We need a holder for the battery of a small driven robot that gets rammed by others. The battery is 181 mm wide, 76 mm deep, 167 mm high and weighs 6 kg; its upright edges are rounded to 4 mm. It stands on a plastic floor and is swapped between matches by lifting it out upward.

The only metal to fix to is an upright aluminium face in front of it, 38.1 mm high from the floor and wider than the battery. Welding to it is possible. The next unit stands 88 mm behind that face. A 25 mm strap will run over the battery, down outside the holder and through the floor, so lift is taken care of. The holder must stop the battery sliding or tipping in any level direction, with jolts of 3 g, about 180 N at mid-height. Battery terminals are on top and must stay free. Indoor use, bare hands. One piece a year.

A battery that is held down by a strap needs only walls round it, open at the top. I fold one strip of 2 mm sheet into a C: a front wall, two sides and two lips that turn in behind the battery. The lips leave a 152 mm gap, less than the battery's 181 mm, so it can't slide out to the rear. Inside, there is 0.5 mm of play all round.

The holder is 160 mm high, so the battery stands 7 mm proud with its terminals free. Over the sheet it is 81 mm deep, within the 88 mm.

Large windows take weight out of the front and sides. They start 45 mm up, above the 38.1 mm face, so the front wall is whole where it is welded. A rim of 12 mm stays at the top.

5052-H32 folds at a 3 mm inside radius and welds well. The blank is laser cut, bent and tumbled, which takes the sharp edges off for bare hands.

The model, in build123d:

```python
"""Battery holder. Its origin lies on the floor, under the battery's middle, 40.5 mm behind the face that it is welded to; y points to the rear."""

from build123d import *

SIDES = (-1, 1)
BEND_RATIO = 1.5  # inside radius over thickness
BATTERY = (181, 76, 167)
HOLDER_T, HOLDER_H, HOLDER_PLAY, HOLDER_LIP, HOLDER_RIM, HOLDER_SILL = 2, 160, 0.5, 16, 12, 45
HOLDER_W, HOLDER_D = BATTERY[0] + 2 * HOLDER_PLAY + HOLDER_T, BATTERY[1] + 2 * HOLDER_PLAY + HOLDER_T  # over the middle of the sheet
Z = Vector(0, 0, 1)


def bent_strip(plane, thickness, *points):
    """The section of a bent sheet, along the corners of its middle line."""
    with BuildSketch(plane) as section:
        with BuildLine():
            FilletPolyline(*points, radius=(BEND_RATIO + 0.5) * thickness)
        trace(line_width=thickness)
    return section.sketch.clean()


HOLDER_LINE = [(side * x, y) for side in SIDES for x, y in [(HOLDER_W / 2, -HOLDER_D / 2), (HOLDER_W / 2, HOLDER_D / 2), (HOLDER_W / 2 - HOLDER_LIP, HOLDER_D / 2)][::side]]
HOLDER_WINDOW_H = HOLDER_H - HOLDER_SILL - HOLDER_RIM


def holder_window(wall):
    with BuildSketch() as window:
        RectangleRounded(wall - 2 * HOLDER_RIM, HOLDER_WINDOW_H, 5)
    return window.sketch


with BuildPart() as holder:
    extrude(bent_strip(Plane.XY, HOLDER_T, *HOLDER_LINE), amount=HOLDER_H, dir=Z)
    middle = Pos(0, HOLDER_SILL + HOLDER_WINDOW_H / 2)
    extrude(Plane.XZ.offset(HOLDER_D / 2) * middle * holder_window(HOLDER_W), amount=HOLDER_T, both=True, mode=Mode.SUBTRACT)
    extrude(Plane.YZ * middle * holder_window(HOLDER_D), amount=HOLDER_W, both=True, mode=Mode.SUBTRACT)

result = holder.part
```
